We need a lid for the right cheek of a welding robot's wrist, where the motor cables are plugged together. A fitter takes it off to reach them.

Zero is the cheek's milled face, with the J5 axis as origin and x forward. The seat is outlined by a radius of 56 about the origin and one of 51 about x = -130, joined by tangents; its rim is 11 wide. A gasket, 0.8 thick when tightened, lies between. M4 threads, 10 deep, wait at (38.7, ±32.5), (-62, ±48) and (-162, ±32).

Under the lid a cable reel 80 in diameter turns about J5. Reel and plug holder both stand 13 mm above the cheek's face, and no cable may slip in over them. Hot spatter lands on the outside, and knocks against fixtures happen. 300 a year.

What lies underneath stands 12.2 mm above the gasket. I make the inside 14 deep, which leaves 1.8 mm: enough for the scatter of a raw casting, too little for a cable to slip through. With a 4 mm roof the lid is 18 high.

A356 stands spatter and knocks, and sand casting gives the thick rim and the hollow in one piece. Only the sealing face and the screw holes are machined. The walls lean in by about 3° so that the pattern draws, and the outer edge is rounded by 9 mm so that it slides off a fixture.

The rim matches the cheek's 11 mm and carries the six screws. Their heads are sunk until 7 mm of metal is left under them. An M4 × 16 then reaches 8 mm into its thread.

CAD program (OpenSCAD, mm):

```openscad
// Wrist cover. z = 0 is its sealing face, which lies on the gasket, 0.8 outside the cheek's milled face; z points away from the cheek.

$fn = 192;
eps = 0.01;

CLEAR_M4 = 4.5;
STOCK = 3;  // depth of the cut that mills the sealing face; the casting's allowance is LID_STOCK

function polar(r, angle) = [r * cos(angle), r * sin(angle)];

// outline of the covers
LID_R = 56;
LID_BACK_R = 51;
LID_BACK_X = -130;
LID_RIM = 11;
LID_SPOTS = [
    polar(50.5, 40), polar(50.5, -40),
    [-62, 48], [-62, -48],
    [LID_BACK_X - 32, 32], [LID_BACK_X - 32, -32]
];

LID_H = 18;
LID_TOP = 4;
LID_GRIP = 7;
LID_STOCK = 2;
LID_EDGE = 9;
ROOM_EDGE = 3;
DRAFT_OUT = 0.1;  // outline's growth at the foot of a drafted wall
DRAFT_IN = 0.9;   // and its inset at the top

// A drafted round boss with a rounded top edge.
module drafted_boss(r, height, edge) {
    draft = atan((DRAFT_OUT + DRAFT_IN) / (height + LID_STOCK));
    arc_x = r - DRAFT_IN + edge * tan(draft) - edge / cos(draft);
    steps = 24;
    rotate_extrude()
        polygon(concat(
            [[0, -LID_STOCK], [r + DRAFT_OUT, -LID_STOCK]],
            [for (i = [0 : steps])
                [arc_x, height - edge] + polar(edge, draft + (90 - draft) * i / steps)],
            [[0, height]]
        ));
}

// The covers' outline, x along the forearm.
module lid_form(inset, height, edge) {
    hull() {
        drafted_boss(LID_R - inset, height, edge);
        translate([LID_BACK_X, 0, 0])
            drafted_boss(LID_BACK_R - inset, height, edge);
    }
}

module lid_body(height) {
    lid_form(0, height, LID_EDGE);
}

module lid_room(height) {
    lid_form(LID_RIM, height - LID_TOP, ROOM_EDGE);
}

// Screw holes and their counterbores.
module lid_holes(height) {
    for (p = LID_SPOTS)
        translate(p) {
            translate([0, 0, -eps])
                cylinder(d = CLEAR_M4, h = LID_GRIP + 2 + eps);
            translate([0, 0, LID_GRIP])
                cylinder(d = 7.5, h = height - LID_GRIP + eps);
        }
}

height = LID_H;

difference() {
    lid_body(height);
    lid_room(height);
    translate([-250, -100, -STOCK])
        cube([500, 200, STOCK]);
    lid_holes(height);
}
```
